This part joins a hand crank to the upright screw that sets the wheel height of a paving clamp. All sizes are from its underside, which rests on disc springs of 31.5 mm outside and 16.3 mm inside diameter; their friction keeps the setting.

- Screw: 16 mm in diameter, ending 23.5 mm up. A 6 mm spring pin, 35 mm long, crosses it 10.5 mm up.
- Crank: a 12 mm round steel bar that lies level, 39.5 mm up, square to the pin. It ends 20 mm past the screw's axis.
- A hand pushes the crank with 200 N at a radius of 112 mm.
- No water or sand may run down onto the screw from above.
- For use outdoors, by gloved hands. Yearly need: 600.

The head is a round knob turned from bright S235 bar; the crank is welded into it, and 22 N m needs no better steel. At 40 mm in diameter it covers the disc springs, hides the 35 mm pin with 2.5 mm to spare at each end, and finishes flush with the crank's tip.

A blind bore from below, 16.5 mm wide and 24.5 mm deep, takes the screw with 1 mm left above it. The closed top keeps water out. The pin carries the torque: 22.4 N m / 16 mm = 1.4 kN at each side of the screw.

The crank's 12.2 mm cross hole lies 39.5 mm up, with 8.9 mm of solid steel between it and the bore. The height of 53 mm leaves 7.4 mm above it. The upper edge has a 2 mm chamfer for the hand.

The model, in CadQuery:

```python
"""Crank head."""

import cadquery as cq

M16 = 16
WELD_PLAY = 0.2
COLLAR = (36, 16, 6)  # diameter, length, cross pin
POST_ZS = (225, 415)
CAP_T = 5
WHEEL_SPINDLE_ZS = (255, 446)
CRANK_HEAD = (40, 53)  # diameter, height
CRANK_DRAG = 2.5  # two disc springs, 3.7 free
CRANK_D, CRANK_Z, CRANK_PIN_Z = 12, 462, 433


def knob(d, length, bore, depth, *cross):
    """Turned head with a blind bore from below, and cross holes (d, z, plane)."""
    part = (
        cq.Workplane("XY")
        .circle(d / 2)
        .extrude(length)
        .faces(">Z")
        .chamfer(2)
        .faces("<Z")
        .chamfer(0.5)
        .cut(cq.Workplane("XY").circle(bore / 2).extrude(depth))
    )
    for hole, z, plane in cross:
        part = part.cut(cq.Workplane(plane, origin=(0, 0, z)).circle(hole / 2).extrude(d, both=True))
    return part


CRANK_HEAD_Z = POST_ZS[1] + CAP_T + CRANK_DRAG
CRANK_SOCKET = WHEEL_SPINDLE_ZS[1] + 1 - CRANK_HEAD_Z

result = knob(
    *CRANK_HEAD,
    M16 + 0.5,
    CRANK_SOCKET,
    (COLLAR[2], CRANK_PIN_Z - CRANK_HEAD_Z, "XZ"),
    (CRANK_D + WELD_PLAY, CRANK_Z - CRANK_HEAD_Z, "YZ"),
)
```
